The job is an 8-tooth pinion on the motor of a salt-water powered toy truck. Count everything from the motor's front face.

The shaft is 1.0 mm in diameter and 5.0 mm long; the motor's nose takes up the first 0.5 mm. The pinion is pressed on flush with the shaft's end, and must not rub on the nose.

It drives an acetal gear of 56 teeth, module 0.3 and 20°. That gear's root radius is 7.9 mm, its tip radius 8.67 mm, and its teeth are 0.3 mm thick on the pitch circle. Its face lies from 2.2 to 4.2 mm and wanders 0.3 mm each way. Centres range from 9.58 to 9.68 mm.

The motor runs at about 1,250 rpm with 0.07 mN m. A child spinning the wheels drives the pinion backward with 0.3 mN m. Yearly need: 100,000.

Nylon is chosen because the mating gear is acetal, and unlike plastics wear less on each other when dry.

The gear's teeth are slim, so the pinion's can be stout: 0.48 mm thick on the pitch circle. They run from 0.8 to 1.55 mm radius, deep enough to stay engaged at the widest centres and still clear the gear's roots at the closest. They are 3.6 mm long, from 1.4 to 5.0 mm, and so cover the wandering gear with 0.5 mm to spare at each side.

The bore is 0.97 mm, a 0.03 mm press. Under the tooth roots only 0.3 mm of nylon remains round the shaft, which is the weak spot. A collar of 3.2 mm diameter and 0.8 mm length therefore adds a ring with a 1.1 mm wall to the grip, and gives the mould a place for its gate. It ends 0.1 mm short of the nose.

CAD program (FreeCAD, mm):

```python
"""Pinion. z = 0 is the middle of the teeth, 3.2 mm from the motor's front face; +z points away from the motor."""

from math import acos, cos, pi, radians, sin, tan
import FreeCAD as App
import Part
from FreeCAD import Vector

MODULE = 0.3
PINION_TEETH = 8
PINION_TOOTH = (0.8, 1.55, 0.48)
PINION_L = 3.6
PINION_COLLAR_D, PINION_COLLAR_L, PINION_PRESS = 3.2, 0.8, 0.03
MOTOR_SHAFT = 1


def teeth(count, root, tip, thickness):
    """Involute spur teeth of 20 degrees, the first one on +x."""
    pitch, pressure = MODULE * count / 2, radians(20)
    base, thick = pitch * cos(pressure), thickness / (2 * pitch) + tan(pressure) - pressure

    def point(radius, tooth, side):
        roll = acos(min(base / radius, 1))
        angle = 2 * pi * tooth / count + side * (thick - tan(roll) + roll)
        return Vector(radius * cos(angle), radius * sin(angle), 0)

    start = max(base, root)
    edges = []
    for k in range(count):
        for side in (-1, 1):
            edges.append(Part.Arc(*(point(radius, k, side) for radius in (start, (start + tip) / 2, tip))).toShape())
            if root < start:
                edges.append(Part.LineSegment(point(root, k, side), point(start, k, side)).toShape())
        edges.append(Part.LineSegment(point(tip, k, -1), point(tip, k, 1)).toShape())
        edges.append(Part.LineSegment(point(root, k, 1), point(root, k + 1, -1)).toShape())
    return Part.Face(Part.Wire(Part.sortEdges(edges)[0]))


# Long teeth that allow for the axle's end float, and a collar; pressed on the motor's shaft
bottom = -PINION_L / 2 - PINION_COLLAR_L
pinion = teeth(PINION_TEETH, *PINION_TOOTH).translated(Vector(0, 0, -PINION_L / 2)).extrude(Vector(0, 0, PINION_L))
collar = Part.makeCylinder(PINION_COLLAR_D / 2, PINION_COLLAR_L, Vector(0, 0, bottom))
pinion = pinion.fuse(collar).removeSplitter()
hole = Part.makeCylinder((MOTOR_SHAFT - PINION_PRESS) / 2, PINION_L + PINION_COLLAR_L + 2, Vector(0, 0, bottom - 1))
pinion = pinion.cut(hole)
rims = [e for e in pinion.Edges if abs(e.CenterOfMass.z - bottom) < 0.01]
pinion = pinion.makeChamfer(0.2, [min(rims, key=lambda e: e.Curve.Radius)])

result = pinion
Part.show(result)
```
